- The pivot of a running robot's knee: it joins the shank to two bearings in the thigh.
- Datum: the middle of the knee; y points outward along the axis.
- Shank: two cheeks, y 10.3 to 24 on each side, bored 20.02 mm.
- Bearings: 20 × 47 × 18 mm, y 24 to 42 on each side. The inner rings turn with the shank and must be clamped against its cheeks.
- Inner end: a cap lies on the ring at y −42, drawn up by an M8 screw on the axis that reaches 14.5 mm in past the ring's face, to y −27.5.
- Load: 7.6 kN in a stride; 25 kN when the drive pushes against the knee's stop.
- The outer bearing needs cover from dust.
- Fitted from outside; 60 a year.

Bending decides the material. Each bearing takes 12.5 kN at y 33, and each cheek pushes back at about y 17, so the middle sees 12,500 × 15.9 = 198,000 N mm. With a 12 mm bore the 20 mm shaft has a section modulus of 684 mm³: 290 MPa. That suits 42CrMo4; a stride gives about 90 MPa.

The part is turned in one piece with its head. A 26 mm shoulder at y 42 presses on the outer bearing's inner ring. The 47 mm head stands 0.5 mm off the outer ring and covers the bearing.

The plain end stops at y −41.5, 0.5 mm short of the ring, so that the cap clamps rings and cheeks rather than the shaft. Each ring may be up to 0.12 mm narrower than 18 mm, so the two can take up 0.24 mm. A gap of 0.2 mm would be 0.04 mm too small for that: the cap would stop on the shaft and leave the rings loose. With 0.5 mm, 0.26 mm is left for errors of length and the give of the cheeks. Tighten the M8 screw to 5 N m at most, which gives about 3 kN: the space between the cheeks is open, and more would bend them inward. The M8 thread there is 17.5 mm deep. From the head, the 12 mm bore saves weight.

The model, in CadQuery:

```python
"""Knee shaft. It is drawn along z, which is the brief's y: z = 0 is the middle of the knee, and the head points outward."""

import cadquery as cq

BALL_BEARINGS = {"6801": (12, 21, 5), "6802": (15, 24, 5), "4204": (20, 47, 18)}  # ISO 15: bore, outside, width
KNEE_SHAFT, *KNEE_BEARING = BALL_BEARINGS["4204"]
KNEE_BOSS_Y = (22, 42)
KNEE_CAP = 3

r, end, rim = KNEE_SHAFT / 2, KNEE_BOSS_Y[1], KNEE_BEARING[0] / 2
top = end + KNEE_CAP

shaft = (
    cq.Workplane("XZ")
    .polyline([
        (4, 0.5 - end), (r - 0.6, 0.5 - end), (r, 0.5 - end + 0.6),
        (r, end), (r + 3, end), (r + 3, end + 0.5), (rim, end + 0.5),  # the plain end stays 0.5 short of the ring, so that the cap clamps narrow rings too
        (rim, top - 1), (rim - 1, top),
        (6 + 0.5, top), (6, top - 0.5), (6, 18 - end), (4, 18 - end),
    ])
    .close()
    .revolve(360, (0, 0), (0, 1))
)

result = shaft
```
